Two of these blades make one folding propeller that turns anticlockwise, seen from above. A camera drone has two such propellers, so 120,000 blades are needed a year.

What the blade must do:
- Two blades lift 4.4 N at 9,500 rpm, and 1.6 N in hover at about 5,700 rpm with little power.
- It swings freely on its pivot, and the spin alone straightens it.

What it meets, in mm:
- A steel pin, 2.98 diameter, upright, 7.5 from the motor's axis.
- Hub plates above and below, 4.8 apart.
- A hub post, 5.9 across, on the motor's axis.
- The airframe: keep the tip within 100 of the motor's axis.

It flies at 0 to 40 °C and is sometimes bumped on landing.

Low hover power wants a large disc, so the blade runs 90 mm from its pivot and the tip turns at 97.5 mm. Glass-filled nylon gives stiffness in a thin section. Moulding makes the twist at no extra cost, and a gate at the eye lays the fibres along the blade.

The eye is 7.4 mm across and 4.6 high, which leaves 0.1 mm above and below and clears the post. Its 3.15 mm bore turns freely on the pin. At full speed about 2.3 g, centred 42 mm from the axis, pull 95 N. The neck beside the eye has some 16 mm2, so it sees 6 MPa.

Pitch falls from 20 degrees near the root to 10 at the tip, because the tip moves faster. The chord is widest, 21.9 mm, at 27 mm from the pivot; seen from above it is 20.6 mm. Thickness runs from 3 mm to 1, and the trailing edge ends at 0.3. The tip is rounded.

The part in build123d (millimetres):

```python
"""CCW blade."""

import math
from functools import cache
from build123d import *

FINE_DRAFT = math.tan(math.radians(0.6))  # bosses, ribs, bores
LEAD_IN = 0.3
PIN_SEAT_D = 3
EYE_D = 7.4
EYE_H = 4.6
BLADE_L, BLADE_TIP, ROOT_BOSS = 90, (5.5, 4.7), (3, 5.6)  # the boss: its distance from the pivot, its diameter
BLADE_EDGE = 0.3  # the trailing edge
BLADE_TAIL = (0.8, 0.8)  # the thickness that the melt needs, and the width over which it runs out to the edge
AEROFOIL = [(0, 0), (0.04, 0.54), (0.15, 0.89), (0.32, 1), (0.55, 0.83), (0.8, 0.44), (1, 0)]  # share of the chord, share of the thickness
BLADE = [(1.5, -3.1, 3.1, 2, 3), (5, -3.7, 3.9, 8, 2.8), (9, -5, 6.6, 15, 2.5), (14, -6.4, 11, 19, 2.1), (19, -7.2, 13.2, 20, 1.9), (27, -7.7, 12.9, 20, 1.7),
         (38, -7.7, 11, 18, 1.5), (51, -7.3, 8.7, 15, 1.3), (65, -6.3, 6.6, 12.5, 1.2), (78, -5.2, 4.9, 11, 1.1), (91, -4.2, 3.6, 10, 1)]


def outline(points, plane=Plane.XY):
    """A sketch of a polygon with rounded corners."""
    with BuildSketch(plane) as sketch:
        Polygon(*[p[:2] for p in points], align=None)
        for x, y, radius in (p for p in points if len(p) > 2 and p[2]):
            fillet(sketch.vertices().sort_by_distance((x, y, 0))[0], radius)
    return sketch.sketch


def posts(spots, d, tip, root, mode=Mode.ADD, plane=Plane.XY, draft=FINE_DRAFT):
    """Round bosses, or cored holes, that are d across at the tip and widen toward the root."""
    height = abs(root - tip)
    radii = (d / 2, d / 2 + height * draft)[:: 1 if root > tip else -1]
    with Locations(*[plane.location * Pos(x, y, (tip + root) / 2) for x, y in spots]):
        Cone(*radii, height, mode=mode) if draft else Cylinder(d / 2, height, mode=mode)


def bores(spots, d, mouth, end, plane=Plane.XY, draft=0):
    """Holes with a lead-in chamfer at their mouth."""
    way = math.copysign(1, end - mouth)
    floor = d / 2 - abs(end - mouth) * draft
    with BuildPart(mode=Mode.PRIVATE) as pin:
        revolve(outline([(0, mouth), (d / 2 + LEAD_IN, mouth), (d / 2, mouth + way * LEAD_IN), (floor, end), (0, end)], Plane.XZ), Axis.Z)
    add([plane.location * Pos(x, y) * pin.part for x, y in spots], mode=Mode.SUBTRACT)


def camber(row, share):
    """Chordwise place and height of a blade's middle line; share runs from 0 at the leading edge to 1."""
    s, lead, trail, pitch, _ = row
    across = lead + (trail - lead) * share
    return across, -across * math.tan(math.radians(pitch)) + min(s / 14, 1) * 0.045 * (trail - lead) * (4 * share * (1 - share) - 0.9)


@cache
def make_cw_blade():
    """Along +x from its pivot, leading edge toward -y."""
    round_nose = [(side, share, full) for side, rows in ((-1, AEROFOIL[:0:-1]), (1, AEROFOIL)) for share, full in rows]
    with BuildPart() as blade:
        for row in BLADE:
            tail, body = max(BLADE_TAIL[0], row[4] - 1.8), 1 - BLADE_TAIL[1] / (row[2] - row[1])
            points = [Vector(camber(row, share * body)) + (0, side * (tail * share + (row[4] - tail / 3) * full) / 2) for side, share, full in round_nose]
            edge = [Vector(camber(row, 1)) + (0, side * (BLADE_EDGE + tail - BLADE_TAIL[0]) / 2) for side in (1, -1)]
            with BuildSketch(Plane.YZ.offset(row[0])):
                with BuildLine():
                    add(Edge.make_spline(points, parameters=[side * math.sqrt(share) for side, share, _ in round_nose]))
                    Polyline(points[-1], *edge, points[0])
                make_face()
        loft()
        with BuildSketch(Plane.XY.offset(-5)):  # the round tip
            with Locations((BLADE_L, 0)):
                Rectangle(2 * BLADE_TIP[0] - 1, 14)
            with Locations((BLADE_L - BLADE_TIP[0], -0.3)):
                Ellipse(*BLADE_TIP, mode=Mode.SUBTRACT)
        extrude(amount=10, mode=Mode.SUBTRACT)
        for end in (-EYE_H / 2, EYE_H / 2):
            posts([(0, 0)], EYE_D, end, 0)
        posts([(ROOT_BOSS[0], 0)], ROOT_BOSS[1], EYE_H / 2 - 0.2, 0.5)
        bores([(0, 0)], PIN_SEAT_D + 0.15, EYE_H / 2, -EYE_H / 2)
    return blade.part


with BuildPart() as blade:
    add(make_cw_blade())
    mirror(about=Plane.XZ, mode=Mode.REPLACE)

result = blade.part
```
